We need the tail door of a toy drone's battery bay, opened by hand at every pack change and never lost. Take the hinge axis as datum; it runs across the craft.

The bay's mouth is 33.4 mm wide at the axis and widens upward by 3° a side. Beside it the lower shell has open-topped channels, 2.1 mm wide and 37.2 mm over their ends, with their floor 1.0 mm below the axis. A cover closes them 1.15 mm above it. The canopy's rim crosses 22.3 mm above the axis, and its inner face lies 1.95 mm aft of it. The shut door leans 8° aft.

The pack, 32 mm wide, slides out straight over the hinge, its underside 1.0 mm above the axis. Its plug lies across its top, up to 15.2 mm above the axis and from 2.1 mm ahead of it. A foam pad on the door, 28 × 9 × 3 mm, presses on the pack. Indoor use, 0 to 40 °C; 60,000 a year.

A door that can't get lost stays on its hinge, and one that needs no tool carries its own spring. Both come free in one ABS moulding.

The panel is 1.2 mm thick and flares by 3° a side like the mouth, with 0.3 mm of gap. The pivots are 1.8 mm thick and drop into the channels from above. Between them the edge is only a 1.2 mm round bar, so the pack passes 0.4 mm over it. The pivots' inner ends are 29 mm apart, less than the pack's width, so its edges pass only 0.1 mm over them, or 0.2 mm once the open door has settled on the channels' floor.

The latch is a hairpin, 0.95 mm thick at its fold, that reaches back into the bay: the fold gives a long spring in a short space. Shut, it clears the pack's plug by about 1.4 mm. Its barb stands about 0.8 mm up behind the rim, and a sloped back lets the door snap shut. Pressing the 12 mm tab down frees it. After 1.7 mm the tab lands on the notch's shoulders, so a thumb can't overbend the legs. Three small ridges give grip.

The part in CadQuery (millimetres):

```python
"""Battery door. About its pivots, z along the panel. The latch is a hairpin: its tab is pressed down, until it lands on the notch's shoulders, to free the barb"""

import math
import cadquery as cq

HINGE_D = 1.8
HINGE_L = 36.8
PIVOT_L = 3.9
DOOR_W = 32.8
DOOR_H = 22
DOOR_T = 1.2
SHUT_OFF = 3
LATCH_Y = -9.2
LATCH_Z = 18.1
LATCH_R = 0.6
LATCH_T = 0.95
LATCH_W = 7.2
SILL_Z, TAB_Z, TAB_W, TAB_OUT, TAB_TRAVEL = 17.2, 20.7, 12, 5, 1.7
BARB_Y = -1.6
BARB_Z = 23.15
BARB_RAMP = 5


def tan(degrees):
    return math.tan(math.radians(degrees))


def latch_wide(side):
    """Trims a side view of the latch to its width, with draft."""
    tip, root = LATCH_Y - 2, TAB_OUT + 1
    x_tip = LATCH_W / 2
    x_root = x_tip + (root - tip) * tan(SHUT_OFF)
    width = (
        cq.Workplane("XY")
        .polyline([(-x_tip, tip), (x_tip, tip), (x_root, root), (-x_root, root)])
        .close()
        .extrude(BARB_Z + 5)
    )
    return side.intersect(width)


def door_window():
    """The notch for the latch's tab, with the room between its legs and behind its barb"""
    window = (
        cq.Workplane("YZ")
        .polyline([(1, BARB_Z + 0.2), (BARB_Y - 0.2, BARB_Z), (BARB_Y, TAB_Z), (LATCH_Y, LATCH_Z + LATCH_R)])
        .threePointArc((LATCH_Y - LATCH_R, LATCH_Z), (LATCH_Y, LATCH_Z - LATCH_R))
        .lineTo(1, SILL_Z)
        .close()
        .extrude(LATCH_W, both=True)
    )
    return latch_wide(window)


outer = LATCH_R + LATCH_T
between_legs = (
    cq.Workplane("YZ")
    .polyline([(1, TAB_Z + 0.06), (BARB_Y, TAB_Z), (LATCH_Y, LATCH_Z + LATCH_R)])
    .threePointArc((LATCH_Y - LATCH_R, LATCH_Z), (LATCH_Y, LATCH_Z - LATCH_R))
    .lineTo(1, SILL_Z)
    .close()
    .extrude(LATCH_W + 1, both=True)
)
latch = (
    cq.Workplane("YZ")
    .polyline([
        (0, SILL_Z - 1.4), (0, TAB_Z + 1.1), (BARB_Y + 0.03, TAB_Z + 1.15), (BARB_Y, BARB_Z), (BARB_Y - 0.5, BARB_Z - 0.03),
        (BARB_Y - BARB_RAMP, LATCH_Z + outer + 0.7), (LATCH_Y, LATCH_Z + outer),
    ])
    .threePointArc((LATCH_Y - outer, LATCH_Z), (LATCH_Y, LATCH_Z - outer))
    .close()
    .extrude(LATCH_W, both=True)
    .cut(between_legs)
)
latch = latch_wide(latch)

tab_end = TAB_W / 2 - TAB_OUT * tan(10)
tab_plan = (
    cq.Workplane("XY")
    .polyline([(-TAB_W / 2, 0), (TAB_W / 2, 0), (tab_end, TAB_OUT), (-tab_end, TAB_OUT)])
    .close()
    .extrude(DOOR_H)
)
tab = (
    cq.Workplane("YZ")
    .polyline([(0, TAB_Z + 0.04), (TAB_OUT, TAB_Z + 0.12), (TAB_OUT, TAB_Z + 1.02), (0, TAB_Z + 1.1)])
    .close()
    .extrude(TAB_W, both=True)
    .intersect(tab_plan)
)
latch = latch.union(tab)

door_top = DOOR_W / 2 + DOOR_H * tan(SHUT_OFF)
door = (
    cq.Workplane("XZ")
    .polyline([(-DOOR_W / 2, 0), (DOOR_W / 2, 0), (door_top, DOOR_H), (-door_top, DOOR_H)])
    .close()
    .extrude(DOOR_T / 2, both=True)
)
notch = (
    cq.Workplane("XY", origin=(0, 0, TAB_Z - TAB_TRAVEL))
    .box(TAB_W + 2, 2 * DOOR_T, DOOR_H, centered=(True, True, False))
)
door = door.cut(notch).cut(door_window())

# the cell slides out over this edge
door = door.union(cq.Workplane("ZY").cylinder(HINGE_L - PIVOT_L, DOOR_T / 2))
for x in (-(HINGE_L - PIVOT_L) / 2, (HINGE_L - PIVOT_L) / 2):
    door = door.union(cq.Workplane("ZY", origin=(x, 0, 0)).cylinder(PIVOT_L, HINGE_D / 2))

door = door.union(latch)

# grip
grip = (
    cq.Workplane("XZ", origin=(0, DOOR_T / 2 + 0.6, 0))
    .pushPoints([(0, z) for z in (9, 11.5, 14)])
    .slot2D(16, 1)
    .extrude(DOOR_T / 2 + 0.6, taper=-10)
)
door = door.union(grip)

result = door
```
